The dirt basket of a pool robot is a polypropylene moulding with windows in its four walls. This panel covers the windows of one wide wall from the inside and does the filtering.
- Windows: eight, each 30.75 × 71 mm, in a field 141 mm wide and 148 mm high, with 6 mm bars between them.
- The wall's inner face is flat over 152 mm of width. The basket's floor lies 4 mm below the field.
- The panel is joined to the bars and the rim with heat, and must keep its openings there.
- It must stop dirt from 0.2 mm up and pass about 65 L/min.
- Owners hose and brush it clean; chlorinated water.
- 40,000 a year, two per basket.

Polyester mesh with 180 µm openings stops everything from 0.2 mm up. It also suits the joint: polypropylene melts near 165 °C and polyester near 255 °C. A hot die can therefore melt the basket's bars into the weave while the threads stay whole.

The panel measures 147 × 154 mm, so it laps the window field by 3 mm all round. That is enough for a weld seam, and it stays on the flat of the wall and 1 mm above the floor. The corners have 3 mm radius, so no sharp tip lifts under a brush.

The eight windows give 175 cm² of open field. At 65 L/min the water approaches the mesh at only 0.06 m/s, which leaves reserve as dirt builds up. A flat panel cut from the roll with a die needs no further work.

The model, in build123d:

```python
"""Wide mesh."""

from build123d import *

WINDOW_Z = (33, 181)
MESH_T = 0.5
MESH_LAP = 3
WINDOW_SPAN = {"wide": (141, 4), "narrow": (106, 3)}  # width, panes across
MESH = {kind: (span + 2 * MESH_LAP, WINDOW_Z[1] - WINDOW_Z[0] + 2 * MESH_LAP, 3, MESH_T) for kind, (span, _) in WINDOW_SPAN.items()}


def cut_sheet(width, length, corner, thickness):
    with BuildPart() as sheet:
        with BuildSketch():
            RectangleRounded(width, length, corner)
        extrude(amount=thickness)
    return sheet.part


result = cut_sheet(*MESH['wide'])
```
